Each camera pod on our robot wears a sheet-metal hood against spray and sun. I need the spacer that holds it off the pod.

The pod is a stainless tube of 128 mm outside diameter. The hood is 1 mm sheet, rolled to an inner radius of 74 mm about the same axis, with 4.5 mm holes for M4 × 8 button screws from outside. Two spacers stand on the pod's top line, 60 mm behind and 80 mm ahead of its tilt axis. The pod must stay watertight, so nothing may pierce its wall, and the hood must come off for cleaning.

A knock of 250 N under the hood's front lip, 140 mm ahead of the tilt axis, pulls the front spacer with about 360 N. Make 240 a year.

The wall can't be pierced, so the spacer is welded on, and that points to stainless 304 like the pod. It is turned from 9 mm bar and tapped M4 right through.

The radial gap is 74 - 64 = 10 mm, but the post is 9.85 mm high. Its end is flat and the hood curves down over it: 4.5 mm off centre the sheet is already 0.14 mm lower. A full 10 mm post would hold the hood up on its edges.

An M4 × 8 screw leaves nearly 7 mm in the thread and ends 3 mm above the pod's wall, so it clamps before it bottoms. The knock of 360 N on the post's 51 mm² is 7 MPa. Small chamfers of 0.3 mm break the edges.

The part in build123d (millimetres):

```python
"""Hood post."""

from build123d import *

POD_D = 128
HOOD_R = 75
HOOD_T = 1


def round_trip(points):
    return list(zip(points, points[1:] + points[:1]))


def outline(points):
    """A polygon in the open sketch, whichever way round its corners are listed."""
    area = sum(a[0] * b[1] - a[1] * b[0] for a, b in round_trip(points))
    Polygon(*(points if area > 0 else points[::-1]), align=None)


def steps(start, outside, inside=(), edge=0.5):
    """Half section of a turned piece. outside and inside: (diameter, up to z) from start on. Its corners are chamfered by edge."""
    def side(run):
        levels = [start] + [z for _, z in run]
        return [Vector(d / 2, z) for (d, _), low, high in zip(run, levels, levels[1:]) for z in (low, high)]

    corners, points = side(outside) + side(inside or [(0, outside[-1][1])])[::-1], []
    for k, here in enumerate(corners):
        back, on = corners[k - 1] - here, corners[(k + 1) % len(corners)] - here
        if edge and here.X > 0 and on.cross(back).Z > 0 and min(back.length, on.length) > 2.1 * edge:
            points += [here + back.normalized() * edge, here + on.normalized() * edge]
        else:
            points.append(here)
    with BuildSketch(Plane.XZ) as half:
        outline([(p.X, p.Y) for p in points])
    return half.sketch


def drilled(d, depth):
    """A plain hole down from each open location."""
    with Locations((0, 0, 0.6 - depth / 2 - 0.3)):
        Cylinder(d / 2, depth + 0.6, mode=Mode.SUBTRACT)


high = HOOD_R - HOOD_T - POD_D / 2 - 0.15
with BuildPart() as post:
    revolve(steps(0, [(9, high)], edge=0.3))
    with Locations((0, 0, high)):
        drilled(4, high)

result = post.part
```
